A battery pack is switched on by a small side-push switch on its board, and needs a key that carries a finger's push to it through the plastic case.

The case has a round guide, 3.8 mm bore, level. Take the guide's flat inner face as zero, outward positive. On the bore's axis the outer surface is at +3.1 mm; it slopes back upward by about 33°. The switch's knob waits at −1.0 mm and needs 2.2 N over 0.2 mm. The board's edge stands at −1.45 mm and the key must never touch it. The key goes in from inside, before the case is closed, and must not fall out or rattle the switch. It is used outdoors, in dry weather.

A plain plunger does this, moulded in acetal because it has to slide dry in a plastic bore.

The stem is 3.54 mm across at its tip and 3.6 at its root, half a degree of draft a side, so it has at least 0.19 mm of play in the bore. It is 3.8 long and stands 0.7 proud on the axis: enough for a fingertip. It is also more than the 0.5 that the key travels to switch, so in a bag a hard thing that leans on it with 2.2 N can switch the pack on. The pack's board must therefore ask for a short press and then a long one before it switches on. The tip is rounded by 1.2.

A flange 4.6 across keeps it captive behind the guide. Its 0.7 thickness is set from both sides: it leaves 0.3 of idle travel before the knob, and after the further 0.2 of switching it still clears the board's edge by 0.25. The switch's own spring returns the key, so no other spring is needed.

CAD program (FreeCAD, mm):

```python
"""Power key. A plunger, captive by its flange; the switch pushes it back."""

import math
import FreeCAD as App
import Part
from FreeCAD import Vector

BOSS_DRAFT = 0.6
KEY_D = 3.8
KEY_L = 3.8
KEY_FLANGE_D = 4.6
KEY_FLANGE_T = 0.7


def tan(degrees):
    return math.tan(math.radians(degrees))


def peg(d, root, tip, draft=BOSS_DRAFT):
    """A boss or a core pin along z, d across at its tip and wider toward its root."""
    grown = d / 2 + abs(tip - root) * tan(draft)
    return Part.makeCone(grown, d / 2, abs(tip - root), Vector(0, 0, root), Vector(0, 0, tip - root))


key = peg(KEY_D - 0.26, 0, KEY_L, 0.5)
key = key.makeFillet(1.2, [e for e in key.Edges if e.CenterOfMass.z > KEY_L - 0.01])
flange = Part.makeCylinder(KEY_FLANGE_D / 2, KEY_FLANGE_T, Vector(0, 0, -KEY_FLANGE_T))
key = key.fuse(flange).removeSplitter()

result = key
Part.show(result)
```
